A belt drive in the side of a robot's wrist fork needs a lid against dust and fingers. Datum: the wrist axis on the fork's rim face; distances run to the rear.

1. The rim is 215 mm wide, round at the front about the axis, and ends 475 mm back with 47 mm corners. It is about 14 mm thick and may be tapped.
2. On the axis a pulley stands 10 mm above the rim; 390 mm back, a shaft end stands 16 mm above it.
3. The screw in the pulley's end must be reachable with the lid on. A separate round cap closes that opening: 80 mm spigot, four M4 on 96 mm.
4. An angle scale sits in front of the cap, on two M4 at radius 76 mm, 32° to either side of the centre line.
5. A name plate, 260 × 82 mm, is glued on flat, its middle 256 mm back.
6. It must take knocks. 60 a year.

The lid is a shallow shell that has to survive bumps, with threads in its face. Thin sheet would need nuts for the M4 screws and would dent. I sand-cast it in A356. Its face is 7 mm thick, enough to tap, and its sides are about 15 mm, to stand on the rim and take the screws. I leave it without heat treatment because it carries no load.

At the front it is 22 mm high. That leaves 15 mm inside, 5 mm more than the pulley needs. The same height would foul the shaft end at the rear, so the cover rises there to 42 mm. The top of this raised part is flat and has room for the name plate.

The joint face is milled to lie flat on the rim. Ten M5 screws go round it, with their heads sunk to 14 mm above the joint, so that one screw length does for the high and the low part. An 80 mm bore over the axis takes the cap's spigot, with its four threads and the scale's two beside it.

The part in CadQuery (millimetres):

```python
"""Right cover."""

import math
import cadquery as cq

EDGE = 0.5  # lead-in chamfer of turned steps and bores, and the break of milled edges
BURR = 0.3
CLEARANCE = {3: 3.4, 4: 4.5, 5: 5.5, 6: 6.6, 8: 9, 10: 11, 12: 13.5, 16: 17.5}
COUNTERBORE = {3: 6.5, 4: 8, 5: 10, 6: 11, 8: 15, 10: 18, 12: 20, 16: 26}
BEND_SCALE = (76, 20, 76)
FORK_HALF = 110
FORK_WALL = 18
FORK_REAR = -478
FORK_CORNER = 50
COVER_HIGH, COVER_WALL, COVER_EDGE, COVER_SEAT, COVER_SCREWS = (44, 22), 7, 8, 14, 98.5
COVER_PAD = (-104, 42)
SHAFT_CAP_SPIGOT = 80


def polar(radius, degrees):
    return radius * math.cos(math.radians(degrees)), radius * math.sin(math.radians(degrees))


def ring(diameter, count, start=None):
    """Points on a bolt circle; they straddle the x axis unless start says otherwise."""
    return [polar(diameter / 2, (180 / count if start is None else start) + 360 * k / count) for k in range(count)]


def grid(xs, ys):
    return [(x, y) for y in ys for x in xs]


def break_lips(casting, points, d, above=-math.inf):
    """The sharp lips that holes along Z leave in a casting's curved skin."""

    def at_mouth(edge):
        p = edge.positionAt(0.5)
        return p.z > above and any(abs(math.dist((p.x, p.y), at) - d / 2) < 0.01 for at in points)

    return casting.edges().filter(lambda edge: edge.geomType() != "LINE" and at_mouth(edge)).chamfer(BURR)


def scale_screws(arc, turn=0, at=(0, 0)):
    ends = [polar(arc[0], turn + side * (arc[2] / 2 - math.degrees(8 / arc[0]))) for side in (-1, 1)]
    return [(x + at[0], y + at[1]) for x, y in ends]


COVER_POINTS = grid((-420, -290, -150), (-COVER_SCREWS, COVER_SCREWS)) + [polar(COVER_SCREWS + 1, a) for a in (-100, -50, 50, 100)]


def fork_outline(z, inset=0, rear=FORK_REAR):
    """The fork seen from the side."""
    half = FORK_HALF - inset
    end = rear + inset
    corner = FORK_CORNER - inset
    return (
        cq.Workplane("XY", origin=(0, 0, z))
        .moveTo(0, -half)
        .threePointArc((half, 0), (0, half))
        .lineTo(end + corner, half)
        .tangentArcPoint((end, half - corner), relative=False)
        .lineTo(end, corner - half)
        .tangentArcPoint((end + corner, -half), relative=False)
        .close()
    )


COVER_INSET, COVER_STOCK = 2.7, 2  # the fork's draft, up to its rims; metal on the joint face
SHAFT_CAP_SCREWS = ring(96, 4)


def cover_pad(z, inset):
    """The raised part of the right cover, over the motors."""
    outline = (
        cq.Sketch()
        .rect(COVER_PAD[0] - FORK_REAR - 2 * inset + 10, 2 * (FORK_HALF - inset))
        .vertices()
        .fillet(FORK_CORNER - inset + 4)
    )
    return cq.Workplane("XY", origin=((COVER_PAD[0] + FORK_REAR + 10) / 2, 0, z)).placeSketch(outline)


def cover_skin(high, pad):
    """A side cover's outside, as cast; its joint face lies on z = 0."""
    base = high - COVER_EDGE - 2
    return (
        fork_outline(-COVER_STOCK, COVER_INSET - 0.1)
        .extrude(high + COVER_STOCK, taper=2)
        .faces(">Z")
        .edges()
        .fillet(COVER_EDGE)
        .union(cover_pad(base, COVER_INSET + 2.5).extrude(pad - base, taper=14))
        .faces(">Z")
        .edges()
        .fillet(COVER_EDGE)
    )


def cover_room(high, pad):
    base = high - COVER_WALL - 1
    return (
        fork_outline(-COVER_STOCK, FORK_WALL)
        .extrude(high - COVER_WALL + COVER_STOCK, taper=2)
        .union(cover_pad(base, FORK_WALL + 3).extrude(pad - COVER_WALL - base, taper=14))
    )


high, pad = COVER_HIGH[1], COVER_PAD[1]

cover = cover_skin(high, pad).cut(cover_room(high, pad))

# joint face
cover = cover.cut(cq.Workplane("XY", origin=(0, 0, -10)).box(1200, 400, 10, centered=(True, True, False)))
cover = cover.newObject(cover.faces("<Z").val().outerWire().Edges()).chamfer(EDGE)

# seat of the shaft cap, cap screws and scale screws
cover = (
    cover.copyWorkplane(cq.Workplane("XY", origin=(0, 0, high)))
    .pushPoints([(0, 0)])
    .cskHole(SHAFT_CAP_SPIGOT, SHAFT_CAP_SPIGOT + 2 * EDGE, 90)
    .pushPoints(SHAFT_CAP_SCREWS + scale_screws(BEND_SCALE))
    .hole(4)
)

# cover screws
shanks = cq.Workplane("XY", origin=(0, 0, -1)).pushPoints(COVER_POINTS).circle(CLEARANCE[5] / 2).extrude(COVER_SEAT + 2)
heads = cq.Workplane("XY", origin=(0, 0, COVER_SEAT)).pushPoints(COVER_POINTS).circle(COUNTERBORE[5] / 2).extrude(pad - COVER_SEAT)
cover = cover.cut(shanks).cut(heads)
cover = break_lips(cover, sorted(COVER_POINTS)[2:], COUNTERBORE[5], COVER_SEAT + EDGE)  # those of the rear pair, in the corners of the pad, are only scraped

result = cover
```
